- Brings one supply lead's current through a motor's rear wall to the brush gear.
- Datum: shaft axis; Z from the housing's rear rim, forwards.
- Inner end: lies at Z 9.65 on a contact strip over an insulating post, under the 4 mm head of a 2 mm rivet at X 10.2, Y 0. The post supports it out to X 12.2.
- A capacitor's 0.6 mm wire is soldered to its front face, at X 9.7, from Y 2.6 outwards.
- Way out: a slot 1.2 by 4.4 mm (long side on Y) at X 13.9, in an insulating sleeve through the steel wall. The wall's outer face is at Z 1, the sleeve's end at Z 0.4.
- Outer end: a 16 AWG lead is hooked on and soldered. Room ends at Z -12.
- Pull on the lead: 50 N rearwards.
- Current: 8 A, and 84 A for one second.
- 400,000 a year.

It must conduct, take solder and bear a tug, so it is half-hard brass, C260, 0.8 mm thick. A progressive die pierces, bends and cuts it off.

The shape is an L. A round foot 4.6 mm across, with a 2.2 mm hole, goes under the rivet. The lug turns rearwards through an inner bend of 0.8 mm and is 4 mm wide, 0.4 mm less than the slot each way.

A pull on the lead presses the foot down on the post's edge, and the rivet's head keeps the inner end from lifting, with about 42 N. The lug hangs 1.7 mm beyond the support, so 50 N bends the foot with 85 N·mm, about 200 MPa over 4 by 0.8 mm. Half-hard C260 yields at about 360 MPa; soft strip, at 150 MPa or less, would stay bent.

The lug ends at Z -5.5, 6.5 mm behind the wall, which leaves space for an iron. The lead hooks through a 1.8 mm eye, so the solder doesn't carry the pull alone. A 2 mm ear on the foot reaches out to Y 4.6 for the capacitor's wire.

CAD program (CadQuery, mm):

```python
"""Terminal."""

import cadquery as cq

CARRIER_TOP = 9.4
POST_X = 10.2
LEAF_T = 0.25
LUG_T, LUG_W, LUG_X, LUG_END, LUG_BEND, LUG_EYE = 0.8, 4, 13.5, -5.5, 0.8, 1.8  # the lead is hooked through the eye before it is soldered
EYE_D, SOLDER_EAR = 4.6, (2, 4.6)  # the terminal's foot, and its ear for the capacitor
TERMINAL_Z = CARRIER_TOP + LEAF_T
RIVET_HOLE = 2.2

foot = cq.Workplane("XY", origin=(POST_X, 0, TERMINAL_Z))
lug = cq.Workplane("YZ", origin=(LUG_X, 0, LUG_END + LUG_W / 2))

strap = (
    cq.Workplane("XZ")
    .moveTo(POST_X, TERMINAL_Z)
    .lineTo(LUG_X - LUG_BEND, TERMINAL_Z)
    .tangentArcPoint((LUG_X, TERMINAL_Z - LUG_BEND), relative=False)
    .lineTo(LUG_X, LUG_END + LUG_W / 2)
    .lineTo(LUG_X + LUG_T, LUG_END + LUG_W / 2)
    .lineTo(LUG_X + LUG_T, TERMINAL_Z - LUG_BEND)
    .tangentArcPoint((LUG_X - LUG_BEND, TERMINAL_Z + LUG_T), relative=False)
    .lineTo(POST_X, TERMINAL_Z + LUG_T)
    .close()
    .extrude(LUG_W / 2, both=True)
)
ear = foot.box(*SOLDER_EAR, LUG_T, centered=(True, False, False)).edges("|Z and >Y").fillet(0.5)

terminal = (
    strap
    .union(foot.circle(EYE_D / 2).extrude(LUG_T))
    .union(ear)
    .union(lug.circle(LUG_W / 2).extrude(LUG_T))
    .cut(lug.circle(LUG_EYE / 2).extrude(LUG_T))
    .cut(foot.circle(RIVET_HOLE / 2).extrude(LUG_T))
)

result = terminal
```
